A drive in a robot's shin tilts the foot through a rod, and this part turns the drive's output into that push, over 50° one way and 30° the other. From the drive's front face (z = 0, outward), the output has a Ø30 pilot with its face at −0.5, six M4 threads on a 22 mm circle and a 3 mm dowel at radius 12 standing out to 2.5; a shim of Ø30 to 33.4 at −2.5 must be pressed down, and a fixed plate with a Ø35 opening ends at z = 4. The rod's ball, 9 mm wide with a 6 mm bore, is centred 30 mm from the axis at z = 13.5 and loads its pin with up to 1,930 N; a separate web at z = 18.7 to 22.2 holds that pin's outer end, and a bearing of 10 mm bore centred at z = 26.7 steadies the axis. Two per robot, 200 a year.

With a web and a bearing on the far side, the crank can hold its pin at both ends, so aluminium will do: it is milled from 7075-T6.

A Ø34 boss passes the plate's opening with 0.5 mm all round and presses the shim. The lever starts at z = 5, 1 mm clear of the plate, and is 14 mm wide and 3.3 thick. It takes about half the rod's force. At the hub's edge, 13 mm from the pin, bending and pull together make about 100 MPa.

A Ø9 boss brings the ball's seat to z = 9. Beside the ball the hub runs on at Ø29.5 to z = 18.7, where the web lies on it, and the six M4 screws pass through web and hub into the output. A Ø10 press-fit bore down the middle holds the pin for the outer bearing.

The model, in FreeCAD:

```python
"""Pitch crank. The hub runs on past the rod to the outer web."""

import math
import FreeCAD as App
import Part
from FreeCAD import Vector

CLEAR = {2: 2.2, 2.5: 2.9, 3: 3.4, 4: 4.5, 5: 5.5}
LEAD_IN = 0.4
PRESS = 0.02
RETAINER = -2.5
FLANGE_FACE = -0.5
DOWEL_D = 3
PLATE, LINK_GAP = 4, 1  # mounting plate; running gap to the driven link
PILOT_PLAY = 0.1
SMALL_PILOT = 30
SMALL_OUT_PCD = 22
PITCH_ARM = 30
CRANK_END = 7
CRANK_TOP = 8.3
CRANK_SEAT = 9
CRANK_HUB = 18.7
CRANK_PIN = (6, 16)
JOURNAL_PIN = (10, 24)
Z = Vector(0, 0, 1)


def ring(pcd, count):
    angles = [math.radians(k * 360 / count) for k in range(count)]
    return [(pcd / 2 * math.cos(a), pcd / 2 * math.sin(a)) for a in angles]


def rod(d, z0, z1, x=0, y=0):
    return Part.makeCylinder(d / 2, z1 - z0, Vector(x, y, z0))


def turned(*corners):
    """Revolves (diameter, z) corners about z."""
    points = [Vector(d / 2, 0, z) for d, z in corners]
    profile = Part.Face(Part.makePolygon(points + points[:1]))
    return profile.revolve(Vector(0, 0, 0), Z, 360)


def output_boss(d, top):
    """In a drive's frame: the driven link's boss, whose rim clamps the output bearing's inner ring through its shim."""
    return turned((0, RETAINER), (d - 2 * LEAD_IN, RETAINER), (d, RETAINER + LEAD_IN), (d, top), (0, top))


def output_holes(pilot, out_pcd, top):
    """In a drive's frame: pilot recess, six screws and the dowel that clocks the link."""
    d = pilot + PILOT_PLAY
    recess = turned(
        (0, RETAINER), (d + 2 * LEAD_IN, RETAINER), (d, RETAINER + LEAD_IN), (d, FLANGE_FACE), (0, FLANGE_FACE)
    )
    screws = [rod(CLEAR[4], FLANGE_FACE, top, x, y) for x, y in ring(out_pcd, 6)]
    dowel = rod(DOWEL_D + 0.1, FLANGE_FACE, 3, 0, out_pcd / 2 + 1)
    return [recess, *screws, dowel]


def crank_outline(arm, hub_r, end, z, blend=5.5):
    """In its drive's frame; the arm points along +y, and its flanks blend into the hub."""
    u = end + blend
    v = math.sqrt((hub_r + blend) ** 2 - u ** 2)

    def blend_points(side):
        center = Vector(side * u, v, 0)
        to_hub = center * (-1 / (hub_r + blend))
        to_flank = Vector(-side, 0, 0)
        middle = (to_hub + to_flank).normalize()
        return [center + direction * blend + Z * z for direction in (to_hub, middle, to_flank)]

    right, left = blend_points(1), blend_points(-1)
    axis = Vector(0, 0, z)
    tip = [Vector(end, arm, z), Vector(0, arm + end, z), Vector(-end, arm, z)]
    curves = [
        Part.LineSegment(axis, right[0]),
        Part.Arc(*right),
        Part.LineSegment(right[2], tip[0]),
        Part.Arc(*tip),
        Part.LineSegment(tip[2], left[2]),
        Part.Arc(*left[::-1]),
        Part.LineSegment(left[0], axis),
    ]
    return Part.Face(Part.Wire([curve.toShape() for curve in curves]))


base, hub_r = PLATE + LINK_GAP, SMALL_PILOT / 2 + 2
part = output_boss(2 * hub_r, CRANK_TOP)
lever = crank_outline(PITCH_ARM, hub_r, CRANK_END, base).extrude(Z * (CRANK_TOP - base))
part = part.fuse(lever).removeSplitter()
part = part.fuse(rod(SMALL_OUT_PCD + 7.5, CRANK_TOP, CRANK_HUB)).removeSplitter()
part = part.fuse(rod(CRANK_PIN[0] + 3, base, CRANK_SEAT, 0, PITCH_ARM)).removeSplitter()
part = part.cut(rod(CRANK_PIN[0] - PRESS, base, CRANK_SEAT, 0, PITCH_ARM))
for hole in output_holes(SMALL_PILOT, SMALL_OUT_PCD, CRANK_HUB):
    part = part.cut(hole)
part = part.cut(rod(JOURNAL_PIN[0] - PRESS, FLANGE_FACE, CRANK_HUB))

result = part.removeSplitter()
Part.show(result)
```
